The rear half of a tilting camera housing, under the nose of a small drone. It holds the tilt servo and closes round the two pivots. Origin on the tilt axis, midway: x along the axis, y rearward, z up; mm.

- The front half meets it at y = 0; its two screw bosses, 3 in diameter, reach on to y = 0.6. Two 1.4 screws from behind enter it at (x, z) = (−7, 5.6) and (7, −5.6).
- Fixed pivots, 6 in diameter, enter from both sides. Each has a 7.5 collar at x ±15.2 to 16.3 that must be trapped.
- The servo is 16 x 13.5 x 6.2: x −6.2 to 9.8, y −3.3 to 10.2, z ±3.1. It reacts up to 20 mN m and may not shift.
- The fork's cheeks stand at x ±17.9 and its roof at z 12.3. Bosses hang down to z 9 beyond x ±14.8.
- The head tilts 90°, lens downward, so this half turns up to the roof. Servo and camera leads leave it.
- Outdoors; 100,000 a year.

The roof is 12.3 mm above the axis and this half swings up to it. So I cut the back to a cylinder of 11.8 mm radius about the tilt axis, which keeps at least 0.5 mm at every angle. Beyond the 22 mm wide box come round barrels of 8.2 and then 7 mm radius; the smaller pass under the fork's bosses. They end at 17.6 mm, 0.3 mm from each cheek.

The half is an ABS moulding with 1 mm walls, parted at the axis. Half of each 6.2 mm pivot hole is in its edge, so the collars are trapped when the halves close.

Ribs form the servo's pocket. Four thin crush ribs, two a side, come to an edge at z ±3.0 and bite 0.1 mm into the case. A bite of 0.03 mm would be too little to take up its tolerance: with the case 0.1 mm thin and the pocket 0.05 mm wide, the servo would be 0.09 mm loose. With 0.1 mm the same thin case is still gripped by 0.025 mm a side, without glue. The screw heads sit in wells, 8.4 mm behind the axis, so the screws stay short. A notch in the lower rear corner lets the leads out.

The part in FreeCAD (millimetres):

```python
"""Head rear."""

import math
import FreeCAD as App
import Part
from FreeCAD import Vector

THIN = 1.0
DRAFT = 1.0
BOSS_DRAFT = 0.6
PLAY = 0.2
SHUT_OFF, INSIDE_R = 3.0, 0.5  # lean of a window's edge, along which cavity and core shut on each other; radius of inside corners
CLEAR = 1.6
HEAD_ROOM = 3.0
BOSS = 3.0
SERVO_BITE = 0.1  # of each crush rib; takes up the tolerance of the case and the pocket
HEAD_W, HEAD_H, HEAD_FRONT, HEAD_BACK = 11, 8.4, 12, 11.8  # half width and half height
BARRELS = [(14.2, 8.2), (17.6, 7)]  # where each ends, radius
JOURNAL = 6
HEAD_SCREWS, HEAD_SEAT, HEAD_OUTLET = [(-7, 5.6), (7, -5.6)], 8.4, (-7, -4.8)  # x and z
SERVO = (16, 13.5, 6.2)
SERVO_TOP = 9.8
SIDES = (1, -1)
ORIGIN, X, Y = Vector(0, 0, 0), Vector(1, 0, 0), Vector(0, 1, 0)


def post(x, z, y0, y1, d, lean=0.0):
    """A round boss or hole along y, d across at y0, which narrows by lean degrees toward y1."""
    high = abs(y1 - y0)
    base, way = Vector(x, y0, z), Vector(0, math.copysign(1, y1 - y0), 0)
    if lean:
        part = Part.makeCone(d / 2, d / 2 - high * math.tan(math.radians(lean)), high, base, way)
    else:
        part = Part.makeCylinder(d / 2, high, base, way)
    part.rotate(base, Y, -math.copysign(90, z))  # the seam faces the nearest wall
    return part


def block(x0, x1, z0, z1, y0, y1, lean=0.0):
    """A rib or pocket with these sizes at y0, drafted toward y1."""
    grow = abs(y1 - y0) * math.tan(math.radians(lean))
    x0, x1 = sorted((x0, x1))
    z0, z1 = sorted((z0, z1))
    wires = []
    for y, less in ((y0, 0), (y1, grow)):
        wires.append(Part.makePolygon([
            Vector(x0 + less, y, z0 + less),
            Vector(x1 - less, y, z0 + less),
            Vector(x1 - less, y, z1 - less),
            Vector(x0 + less, y, z1 - less),
            Vector(x0 + less, y, z0 + less),
        ]))
    return Part.makeLoft(wires, True, True)


def across(points, along, half=60.0):
    """A side outline, extruded both ways."""
    face = Part.Face(Part.makePolygon(points + points[:1]))
    face.translate(along * -half)
    return face.extrude(along * (2 * half))


def outline(points, corners, size, rounded=True):
    """A closed wire through the points, with the numbered corners rounded or chamfered."""
    ends, cuts = [], []
    for i, p in enumerate(points):
        if i not in corners:
            ends.append((p, p))
            cuts.append(None)
            continue
        a = (points[i - 1] - p).normalize()
        b = (points[(i + 1) % len(points)] - p).normalize()
        angle = a.getAngle(b) / 2
        reach = size / math.tan(angle) if rounded else size
        start, end = p + a * reach, p + b * reach
        ends.append((start, end))
        if rounded:
            middle = p + (a + b).normalize() * (size / math.sin(angle) - size)
            cuts.append(Part.Arc(start, middle, end).toShape())
        else:
            cuts.append(Part.makeLine(start, end))
    edges = []
    for i, cut in enumerate(cuts):
        edges.append(Part.makeLine(ends[i - 1][1], ends[i][0]))
        if cut:
            edges.append(cut)
    return Part.Wire(edges)


def head(depth=0.0):
    """The rear half of the camera head, depth under its outer face."""
    w, h = HEAD_W - depth, HEAD_H - depth
    high = HEAD_FRONT + 1
    radius = max(1.3 - depth, INSIDE_R + 0.3)
    wires = []
    for y, less in ((-depth, 0), (high - depth, high * math.tan(math.radians(DRAFT)))):
        a, b = w - less, h - less
        points = [Vector(-a, y, -b), Vector(a, y, -b), Vector(a, y, b), Vector(-a, y, b)]
        wires.append(outline(points, range(4), radius - less))
    box = Part.makeLoft(wires, True, True)
    box = box.common(Part.makeCylinder(HEAD_BACK - depth, 30, Vector(-15, 0, 0), X))
    if depth == THIN:
        box = box.makeFillet(INSIDE_R, [e for e in box.Edges if min(v.Y for v in e.Vertexes) > 2])

    (first, big), (second, small) = [(x - depth, r - depth) for x, r in BARRELS]
    # drawn on the -y side, so that the seam is cut away
    points = [
        Vector(w - 1.5, 0, 0),
        Vector(second + 0.15, 0, 0),
        Vector(second - 0.2, -small, 0),
        Vector(first, -small, 0),
        Vector(first - 0.05, -big, 0),
        Vector(w - 1.5, -big, 0),
    ]
    half = outline(points, (2, 4), INSIDE_R if depth else 0.6, rounded=bool(depth))
    barrel = Part.Face(half).revolve(ORIGIN, X, 360)
    barrel = barrel.cut(Part.makeBox(60, 20, 40, Vector(-30, -depth - 20, -20)))
    return box.fuse([barrel, barrel.mirror(ORIGIN, X)]).removeSplitter()


def head_shell():
    journal = Part.makeCylinder((JOURNAL + PLAY) / 2, 40, Vector(-20, 0, 0), X)
    return head().cut(head(THIN)).cut(journal).removeSplitter()


def head_wells(more=0.0):
    return [post(x, z, HEAD_SEAT - more, 20, HEAD_ROOM + 2 * more) for x, z in HEAD_SCREWS]


def head_outlet():
    """A notch in the lower rear corner, which keeps the leads clear of the fork at every tilt."""
    x, z = HEAD_OUTLET
    return block(x - 1.6, x + 1.6, z, -HEAD_H - 1, 4.5, HEAD_BACK + 1, -SHUT_OFF)


long, _, thick = SERVO
inside = []  # screw bosses and the servo's pocket
for x, z in HEAD_SCREWS:
    inside.append(post(x, z, 0.6, HEAD_BACK, BOSS + 0.8, -BOSS_DRAFT))
    inside.append(post(x, z, HEAD_SEAT - THIN, HEAD_BACK, HEAD_ROOM + 1.8, -BOSS_DRAFT))
    inside.append(block(x - 0.8, x + 0.8, z, z * 1.5, 0.6, HEAD_BACK, -BOSS_DRAFT))
for x in (-2.4, 2.4):
    for s in SIDES:
        inside.append(block(x - 0.6, x + 0.6, s * (thick / 2 + 0.15), s * 9, 2, HEAD_BACK, -0.5))
        grip, rib = thick / 2 - SERVO_BITE, thick / 2 + 0.4  # a crush rib with a sharp edge and a lead-in grips the case
        edge = across([Vector(x - 0.3, 0, s * rib), Vector(x, 0, s * grip), Vector(x + 0.3, 0, s * rib)], Y)
        lead_in = across([Vector(0, 2, s * rib), Vector(0, HEAD_BACK, 0), Vector(0, HEAD_BACK, s * rib)], X)
        inside.append(edge.common(lead_in))
inside.append(block(SERVO_TOP - long - 1.25, SERVO_TOP - long - 0.2, -2, 2, 4, HEAD_BACK, -0.5))
inside = inside[0].multiFuse(inside[1:]).removeSplitter()
inside = inside.common(head(THIN / 2))

part = head_shell().fuse(inside).removeSplitter()
holes = [post(x, z, HEAD_SEAT, 0, CLEAR, -BOSS_DRAFT) for x, z in HEAD_SCREWS]
for tool in [*head_wells(), *holes, head_outlet()]:
    part = part.cut(tool)

result = part.removeSplitter()
Part.show(result)
```
